- Keeps the magnets on a servo motor's rotor if a glue joint lets go. A loose magnet would jam the motor.
- Magnets: three rows of eight, together 75 mm long. Their crowns lie on a 23.8 mm diameter. Each weighs 2.9 g, with its centre of mass 10.5 mm from the axis.
- Neighbours at both ends: brass balance rings, also 23.8 mm in diameter.
- Stator bore: 25 mm. At least 0.3 mm of air must remain all round.
- Speed: up to 8,000 rpm, where each magnet pulls outward with 0.0029 × 0.0105 × 838² = 21 N.
- The stator slots make the field ripple through this layer.
- The rotor may reach 100 °C.
- 10,000 rotors a year.

Only 0.6 mm lies between magnets and stator, and 0.3 mm of it must stay air. The retaining layer therefore has to be thin, and it must not conduct: a metal sleeve would heat up from eddy currents in the rippling field.

I wind glass tape in epoxy directly over the magnets and cure it there. It lies on their crowns without a fit to machine, and bonds to all 24.

- **Thickness:** three layers make 0.25 mm. The outside is 24.3 mm, which leaves 0.35 mm of air.
- **Length:** 75 mm, so all three rows are covered from end to end.
- **Strength:** without any help from the glue, eight magnets in a row pull 8 × 21 = 168 N outward. The hoop tension is 168/(2π) = 27 N, carried by 25 × 0.25 = 6.25 mm². That is 4.3 MPa, little for glass fibre laid round the rotor.

The part in CadQuery (millimetres):

```python
"""Bandage."""

import cadquery as cq

STACK = 75
MAGNET_X = 9.4
MAGNET_T = 2.5
BANDAGE_T = 0.25
MAGNET_R = MAGNET_X + MAGNET_T

bore = 2 * MAGNET_R
d = 2 * (MAGNET_R + BANDAGE_T)

result = cq.Workplane("XY").circle(d / 2).circle(bore / 2).extrude(STACK)
```
